Behind its wheels a robot vacuum drags a damp cloth over the floor. It hangs under a flat plate whose underside is 4 mm above the floor. From the robot's centre, the plate starts 66 mm behind and ends on a 144 mm radius, with 10 mm corners. Two strips of hook tape, 70 × 25 mm and 1 mm thick, are stuck to it 95 mm behind the centre and 45 mm to either side. Four water outlets, 64 mm apart, drip 73 mm behind the centre. The wheels end 34 mm behind the centre, and the robot's edge is at 157 mm radius. The cloth should be pressed on the floor by part of the robot's weight, up to 4.5 N with a full tank, without robbing the wheels of grip. It is peeled off and washed often. Supply 60,000 a year with the robots, plus spares.

Hook tape is already on the plate, so the cloth only needs a looped pile to hold on to, and microfibre has that and soaks up water well. It is flat and cut with a die, which also suits the spares.

The outline follows the plate and is 1 mm larger all round: a straight front edge 65 mm behind the centre and a 145 mm radius at the rear. The plate's hard edge therefore stays covered. That makes about 147 cm² of wiping surface.

The thickness makes sure that the cloth is pressed at all; how hard is set by the weight that the wheel springs leave on it, and a thicker cloth would hardly change that. With 4 mm under the plate, a 5 mm pile is always squeezed, and the robot's tail rides on it. At 4.5 N that is about 300 Pa, a light wipe that leaves most of the weight on the wheels and the caster. With a cloth thinner than 4 mm, nothing would press on it between the tapes.

The outlets drip 8 mm behind the front edge, so the water spreads back through the cloth as the robot drives.

The part in CadQuery (millimetres):

```python
"""Mop cloth. Drawn free. It is thicker than the room under the plate, so the robot's tail rides on it, with the weight that the wheel springs leave: 1.5 N dry, 4.5 N with a full tank."""

import cadquery as cq

MOP_R = 144
MOP_Y = 66
CLOTH_THICK = 5

grow = 1

cloth = (
    cq.Workplane("XY")
    .circle(MOP_R + grow)
    .extrude(CLOTH_THICK)
    .intersect(
        cq.Workplane("XY", origin=(0, MOP_Y - grow, 0))
        .box(400, 200 - (MOP_Y - grow), CLOTH_THICK, centered=(True, False, False))
    )
    .edges("|Z")
    .fillet(10 + grow)
)

result = cloth
```
